Design the base on which a twin-piston concrete pump is built at the bench and then slid onto its carrier.

Datum: x = 0 at the inside of the hopper's front wall, negative toward the cylinders; y from the pump's centreline. The wall is 39 mm thick, is joined to your part at x = −39, and carries the hopper behind it, with about 1,200 kg of concrete centred near x = +320. The wall's own shoulders bear on the platform. A water box, 600 mm wide, stands on the base from x = −1,140 to −760. The pistons' thrust stays within the pump's tie rods.

The platform is a flat 10 mm deck, tapped M16 at x = −120, −560 and −1,170, y = ±310. Spanners come from above. The hopper's wall is 780 mm wide at the deck. Wet concrete and wash water everywhere. Six a year.

The tie rods keep the pistons' thrust to themselves, so the base only carries weight, in place and while the pump is moved. A flat plate does that: 20 mm S355, laser-cut and painted.

It runs from x = −1,210 to −39, where its end butts against the hopper's wall for the weld. Its 780 mm width matches the wall's foot. At the other end it reaches 70 mm past the water box, which leaves room for the last pair of bolts at −1,170.

The concrete wants to tip the hopper backward over the wall: 1,200 × 9.81 × 0.32 = 3.8 kN·m. The pair of bolts beside the wall takes most of this, with a lever of only 0.12 m. If it held alone, it would see 3.8 / 0.12 = 31.7 kN, or 16 kN a bolt; an M16 of grade 8.8 has a proof load of 91 kN. Between these bolts and the wall, the plate would bend at 31.7 kN × 81 mm / 52,000 mm³ = 49 MPa, far below the yield of S355.

The six holes are 17.5 mm for M16, which leaves some play for lining the pump up. They lie ahead of and behind the water box, not beside it. The corners are rounded to 10 mm.

The part in CadQuery (millimetres):

```python
"""Pump skid."""

import cadquery as cq

CLEARANCE = {4: 4.5, 6: 6.6, 8: 9, 10: 11, 12: 13.5, 16: 17.5, 20: 22}  # ISO 273, medium
PLATE = 20
HEAVY = 40
PUMP_TUBE_LENGTH = 780
HOPPER_WALL = HEAVY - 1  # thickness of the hopper's front wall, which is ground from 40 mm plate
WATER_BOX = 300

SKID_FEET = [(x, y) for x in (-1170, -560, -120) for y in (-310, 310)]
BOX_REAR = -PUMP_TUBE_LENGTH - PLATE
BOX_FRONT = BOX_REAR - WATER_BOX
SKID_HALF = 390

skid_front = BOX_FRONT - HEAVY - 70
skid_rear = -HOPPER_WALL

skid = (
    cq.Workplane("XY", origin=(skid_front, 0, 0))
    .box(skid_rear - skid_front, 2 * SKID_HALF, PLATE, centered=(False, True, True))
    .edges("|Z")
    .fillet(10)
    .faces(">Z")
    .workplane(origin=(0, 0, 0))
    .pushPoints(SKID_FEET)
    .hole(CLEARANCE[16])
)

result = skid
```
